Upper half of a drone's folding arm; 50,000 a year. Datum: pivot axis; x outboard, y to the tail, z from the ground.

- Motor axis at (69.5, -26): base 22.8 mm across, three M2 holes on a 12 mm circle. It lifts 2.3 N.
- Pivot post: 7 mm. The arm folds 99° anticlockwise from above.
- Folded, it comes to rest against a pod 27.5 mm across at (-7.5, 39.1) and must clear the 16.6 mm wide arm running back from it, at equal height.
- A non-turning 12.5 mm catch ring presses down with 40 N, its face near z 31.5. Three lobes at 90, 210 and 330°, 14° wide, have ramps of 1.1 mm per 12°. They must push the arm home both open and folded.
- The hull's opening allows 8.41 mm each side at z 28.5, 8.29 at z 32.7 and 5.9 at its top, z 35.3.
- A cover closes it at z 28.5, with screws at (26.4, -11.6) and (21.6, -21). Beside the screws, five leads run below that height.
- Three foot screws, 9.2 mm from the motor axis at 51, 171 and 291°, enter from below at z 22.5.

The folded neighbour decides the shape. A straight arm would pass 15 mm from that pod's centre, and 22 mm is needed. So the arm leaves the pivot at -35° and bends on a 45 mm radius; folded, its outer length then runs parallel to the neighbour.

It is moulded in ABS as a channel 16.6 mm wide with 1.6 mm walls, open downwards, so the mould needs no slides. Thrust gives 151 N mm beside the root, about 5 MPa on this half alone. An open channel twists easily, so crossed 1.1 mm ribs tie the screw bosses to the root and walls. They stop at z 29, above the leads.

The root has a 7.25 mm bore and a 13 mm cup for the catch. Three grooves, 25° wide at the floor, serve both rest places. Each lobe would seat 5° beyond the stop, so it keeps pushing.

The motor sits on a 2 mm floor inside a 0.6 mm centring step. A thin tongue along the lower edge laps into the cover.

The model, in build123d:

```python
"""Front right arm."""

from functools import cache
from math import atan2, copysign, cos, degrees, dist, radians, sin, tan
from build123d import *

WALL = 1.4  # shells
THIN = 1.2  # arm covers and inner pieces
DRAFT, BOSS_DRAFT = 0.6, 0.9  # ribs and bores; long bosses and their holes
SHUT = 3.2  # edges of notches, where one half of the mould shuts on the other
LAP_PLAY = 0.08
ARM_BLEND = 2
INSIDE_R = WALL / 2  # in the corners between walls
PILOT_D = 1.35
BOSS_D, TUBE_D = 4.0, 5.6
PIVOT = {"front": (50.5, -61.5), "rear": (43, 59.5)}
MOTOR = {"front": (120, -87.5), "rear": (120, 87.5)}
CRANK_ANGLE, CRANK_AT, CRANK_R = -35, 33, 45  # the front arm leaves at this angle, then bends
FOLD = {"front": 110, "rear": -110}
STOWED = {"front": 99, "rear": -110}  # the front arm comes to rest on the rear one
ARM_HALF, ARM_BEVEL = 8.3, 2.6
ARM_LAP = 0.8
ARM_WALL, BRACE, BRACE_Z = 1.6, 1.1, 29  # the upper half and its crossed ribs
BRACE_ROOT, BRACE_SPAN = (6, 4.5), 16  # they start in the root and end this far past the screws
ARM_LOW_Z, ARM_SEAM_Z, ARM_TOP_Z = 22, 28.5, 35
ARM_SCREW_AT, ARM_SCREW_OFF = {"front": 29, "rear": 33}, 5.3
WIRE_EXIT = {"front": 130, "rear": 215}  # where the wires leave the root
POD_R = 13.75
POD_TOP_Z = 35.2
POD_FLOOR_Z, MOTOR_Z, MOTOR_STEP, SOLE_Z = 29, 31, 0.6, 20.5  # the step centres the motor
POD_BOARD_T = 0.8
POD_BOARD_Z = SOLE_Z + THIN + POD_BOARD_T
ROOT_R = 8.6
POST_D = 6.9
POST_PLAY = 0.35
CUP_D, CUP_Z, GROOVE_DEPTH = 13, 30.8, 1.1
LOBE_ANGLES, LOBE_TIP, LOBE_RAMP, OVER_CENTRE = (90, 210, 330), 14, 12, 5  # degrees; open or stowed, the cam is still on its ramp, and presses the arm home
CAM_PLAY = 0.2
FOOT_SCREW_R, FOOT_SCREW_ANGLES = 9.2, (60, 180, 300)
BELL_R = 12
MOTOR_BASE_R = 11.4
MOTOR_SCREW_R = 6


def rise(run, angle):
    return run * tan(radians(angle))


def polar(origin, reach, angle, aside=0):
    """The point that lies reach from origin along angle, and aside to the left of that line."""
    c, s = cos(radians(angle)), sin(radians(angle))
    return origin[0] + reach * c - aside * s, origin[1] + reach * s + aside * c


def bearing_to(a, b):
    return degrees(atan2(b[1] - a[1], b[0] - a[0]))


def closed(half):
    """A symmetric outline from its right half, given from the bottom up."""
    return [*half, *((-x, y) for x, y in reversed(half))]


KNEE = polar(PIVOT["front"], CRANK_AT, CRANK_ANGLE)
ROOT_ANGLE = {"front": CRANK_ANGLE, "rear": bearing_to(PIVOT["rear"], MOTOR["rear"])}
POD_ANGLE = {"front": bearing_to(KNEE, MOTOR["front"]), "rear": ROOT_ANGLE["rear"]}


def inset(points, by):
    """An anticlockwise outline with its sides moved inward, all by one size or each by its own."""
    by = by if isinstance(by, list) else [by] * len(points)
    lines = []
    for a, b, d in zip(points, [*points[1:], points[0]], by):
        nx, ny = polar((0, 0), 1, bearing_to(a, b) + 90)
        lines.append((nx, ny, nx * a[0] + ny * a[1] + d))
    return [((c * e - b * f) / (a * e - b * d), (a * f - c * d) / (a * e - b * d)) for (a, b, c), (d, e, f) in zip([lines[-1], *lines], lines)]


def prism(points, levels, plane=Plane.XY):
    """A faceted extrusion: the outline, set in at each (height, inset)."""
    rings = [[plane.from_local_coords((x, y, z)) for x, y in inset(points, by)] for z, by in levels]
    sides = [[a[i - 1], a[i], b[i], b[i - 1]] for a, b in zip(rings, rings[1:]) for i in range(len(points))]
    return Solid(Shell([Face(Wire.make_polygon(corners)) for corners in (rings[0], rings[-1], *sides)])).clean()


def rib(x0, x1, y0, y1, root, tip, draft=DRAFT, plane=Plane.XY):
    """A block of these sizes at its tip, which grows toward its root."""
    x0, x1 = sorted((x0, x1))
    return prism([(x0, y0), (x1, y0), (x1, y1), (x0, y1)], [(root, -rise(abs(tip - root), draft)), (tip, 0)], plane)


def peg(x, y, d, root, tip, draft=DRAFT, plane=Plane.XY):
    """A boss or a core pin, d across at its tip."""
    base = Plane(plane.from_local_coords((x, y, root)), z_dir=plane.z_dir * (1 if tip > root else -1))
    length = abs(tip - root)
    return Solid.make_cone(d / 2 + rise(length, draft), d / 2, length, base) if draft else Solid.make_cylinder(d / 2, length, base)


def pilot(x, y, mouth, floor, plane=Plane.XY, d=PILOT_D):
    """The hole for a thread-forming screw, with its lead-in."""
    way, narrow = (1 if floor > mouth else -1), d - 2 * rise(abs(floor - mouth) - 2, BOSS_DRAFT)
    return peg(x, y, narrow, mouth, floor, BOSS_DRAFT, plane) + peg(x, y, d, mouth - way * 0.1, mouth + way * 0.3, 35, plane)


def one(shape):
    """The single solid that a cut has left."""
    return max(shape.solids(), key=lambda s: s.volume)


MOTOR_HOLES = [polar((0, 0), MOTOR_SCREW_R, angle) for angle in (0, 120, 240)]


def pod_at(end):
    return MOTOR[end][0] - PIVOT[end][0], MOTOR[end][1] - PIVOT[end][1]


def pod_frame(end):
    """x points outward along the arm."""
    return Location((*pod_at(end), 0), POD_ANGLE[end])


@cache
def arm_path(end):
    if end == "rear":
        return Wire([Edge.make_line((0, 0), pod_at(end))])
    knee = polar((0, 0), CRANK_AT, CRANK_ANGLE)
    cut = rise(CRANK_R, (POD_ANGLE[end] - CRANK_ANGLE) / 2)
    a, b = polar(knee, -cut, CRANK_ANGLE), polar(knee, cut, POD_ANGLE[end])
    return Wire([Edge.make_line((0, 0), a), Edge.make_tangent_arc(a, polar((0, 0), 1, CRANK_ANGLE), b), Edge.make_line(b, pod_at(end))])


def on_arm(end, reach, aside=0.0):
    """A point beside the arm's centre line, and the line's heading there."""
    share = reach / arm_path(end).length
    at, way = arm_path(end) @ share, arm_path(end) % share
    heading = degrees(atan2(way.Y, way.X))
    return (*polar((at.X, at.Y), 0, heading, aside), heading)


def arm_screws(end):
    return [on_arm(end, ARM_SCREW_AT[end], side * ARM_SCREW_OFF)[:2] for side in (1, -1)]


def foot_screws(end):
    return [polar(pod_at(end), FOOT_SCREW_R, POD_ANGLE[end] + angle) for angle in FOOT_SCREW_ANGLES]


def swept(end, half_section, blend=0.0):
    """blend rounds the corners that lie off the seam."""
    across = Plane((0, 0, 0), x_dir=polar((0, 0), 1, ROOT_ANGLE[end] + 90), z_dir=polar((0, 0), 1, ROOT_ANGLE[end]))
    section = Face(Wire.make_polygon([across.from_local_coords(p) for p in closed(half_section)]))
    if blend:
        section = section.fillet_2d(blend, [corner for corner in section.vertices() if abs(corner.Z - ARM_SEAM_Z) > 1])
    return Solid.sweep(section, arm_path(end))


def beam(end, crown, wall=0.0):
    """One half of the bevelled beam, from the seam to its top or bottom at the height crown."""
    way, half = (1 if crown > ARM_SEAM_Z else -1), ARM_HALF - wall
    section = [(half, ARM_SEAM_Z - way * bool(wall)), (half - 0.1, crown - way * (ARM_BEVEL + 0.4 * wall)), (half - 0.1 - ARM_BEVEL + 0.6 * wall, crown - way * wall)]
    return swept(end, section, INSIDE_R * (wall == THIN) if wall else ARM_BLEND)


def arm_rooms(end):
    """The wire channel, the room under the motor's seat and the window for the motor's leads."""
    pod = pod_at(end)
    channel = beam(end, ARM_TOP_Z, ARM_WALL) - peg(0, 0, 2 * ROOT_R - 1.2, 40, 25, 1) - peg(*pod, 2 * POD_R - 0.8, 40, POD_FLOOR_Z, 1)
    leads = pod_frame(end) * rib(-POD_R - 2, -BELL_R + 0.2, -2.8, 2.8, ARM_SEAM_Z - 1, ARM_TOP_Z - ARM_WALL - 0.1, 2)
    return [one(channel), peg(*pod, 2 * (POD_R - ARM_WALL), ARM_SEAM_Z - 1, POD_FLOOR_Z, 1), leads]


def arm_outline(end, by, root, tip):
    """Beam, root and pod at the seam, set in, with draft from root to tip."""
    half = ARM_HALF - by
    return swept(end, [(half + 0.02, root), (half, tip)]).fuse(peg(0, 0, 2 * (ROOT_R - by), root, tip, 1), peg(*pod_at(end), 2 * (POD_R - by), root, tip, 1))


def wire_exit(end):
    return Rot(0, 0, WIRE_EXIT[end]) * rib(6, ROOT_R + 1, -3, 3, ARM_SEAM_Z + 1, ARM_LOW_Z + THIN, SHUT)


def arm_tongue(end):
    """The lap that closes the two channels to a box. It stops at the screws' tubes and at the wires' exit."""
    low = ARM_SEAM_Z - ARM_LAP
    gaps = [wire_exit(end), *(peg(x, y, TUBE_D + 0.3, low - 1, ARM_SEAM_Z + 1) for x, y in arm_screws(end))]
    return arm_outline(end, WALL / 2 + LAP_PLAY, ARM_SEAM_Z, low).cut(arm_outline(end, ARM_WALL - 0.1, low - 0.1, ARM_SEAM_Z + 0.1), *gaps)


def braces(end):
    """Crossed ribs from the screws' bosses to the root and to the walls, which stiffen the open channel."""
    ribs = []
    for reach, aside in (BRACE_ROOT, (ARM_SCREW_AT[end] + BRACE_SPAN, ARM_HALF - 1)):
        for side in (1, -1):
            a, b = on_arm(end, ARM_SCREW_AT[end], side * ARM_SCREW_OFF)[:2], on_arm(end, reach, -side * aside)[:2]
            ribs.append(Location((*a, 0), bearing_to(a, b)) * rib(0, dist(a, b), -BRACE / 2, BRACE / 2, ARM_TOP_Z, BRACE_Z))
    return [one(brace & beam(end, ARM_TOP_Z, THIN / 2)) for brace in ribs]


def lobes(tip=LOBE_TIP):
    """The cam's three lobes, which hang from z = 0. Their ramps are helical."""
    deep = GROOVE_DEPTH + CAM_PLAY
    flank = tip / 2 + LOBE_RAMP * deep / GROOVE_DEPTH
    sections = [Wire.make_polygon([(*polar((0, 0), r, angle), z) for r, z in ((2, low), (8, low), (8, 0.2), (2, 0.2))])
                for angle, low in ((-flank, 0), (-tip / 2, -deep), (tip / 2, -deep), (flank, 0))]
    return [Rot(0, 0, angle) * Solid.make_loft(sections, True) for angle in LOBE_ANGLES]


def grooves(end):
    """A lobe would seat fully just past the open stop, and in the next groove just past the stowed place. Each groove spans both seats."""
    past, pitch = copysign(OVER_CENTRE, FOLD[end]), copysign(360 / len(LOBE_ANGLES), FOLD[end])
    first, second = -past, STOWED[end] + past - pitch
    return [Location((0, 0, CUP_Z + CAM_PLAY), -(first + second) / 2) * lobe for lobe in lobes(LOBE_TIP + abs(first - second))]


end = "front"

pod = pod_at(end)
with BuildPart() as arm:
    add([beam(end, ARM_TOP_Z), peg(0, 0, 2 * ROOT_R - 0.2, ARM_SEAM_Z, ARM_TOP_Z, 1), peg(*pod, 2 * POD_R - 0.2, ARM_SEAM_Z, POD_TOP_Z, 1)])
    chamfer(arm.edges().group_by(Axis.Z)[-1], 0.15)
    # wire channel, and the rooms over and under the motor's seat
    add([*arm_rooms(end), peg(*pod, 2 * BELL_R + 0.6, POD_TOP_Z + 1, MOTOR_Z + MOTOR_STEP, 1), peg(*pod, 2 * MOTOR_BASE_R + 0.2, POD_TOP_Z, MOTOR_Z, 1)], mode=Mode.SUBTRACT)
    add(arm_tongue(end))
    with BuildSketch(Plane(pod_frame(end)).offset(POD_FLOOR_Z)):
        Circle(3)
        with Locations(*MOTOR_HOLES):
            Circle(1.1)
    extrude(amount=MOTOR_Z - POD_FLOOR_Z, mode=Mode.SUBTRACT)
    # the root's bore, and its cup with the grooves of the open and the stowed detent
    add([peg(0, 0, POST_D + POST_PLAY, ARM_SEAM_Z - 1, ARM_TOP_Z, 0), peg(0, 0, CUP_D, ARM_TOP_Z + 1, CUP_Z)], mode=Mode.SUBTRACT)
    cup = peg(0, 0, CUP_D - 0.1, CUP_Z + 1, CUP_Z - 2, 0)
    add([one(groove & cup) for groove in grooves(end)], mode=Mode.SUBTRACT)
    # ribs, and bosses for the cover's and the foot's screws
    add(braces(end))
    add([one(peg(x, y, BOSS_D + 0.2, ARM_TOP_Z, ARM_SEAM_Z, BOSS_DRAFT) & beam(end, ARM_TOP_Z, THIN / 2)) for x, y in arm_screws(end)])
    add([peg(x, y, BOSS_D, POD_FLOOR_Z + 0.1, POD_BOARD_Z, BOSS_DRAFT) for x, y in foot_screws(end)])
    add([pilot(x, y, ARM_SEAM_Z, ARM_TOP_Z - 1.3) for x, y in arm_screws(end)], mode=Mode.SUBTRACT)
    add([pilot(x, y, POD_BOARD_Z, POD_FLOOR_Z) for x, y in foot_screws(end)], mode=Mode.SUBTRACT)

result = arm.part
```
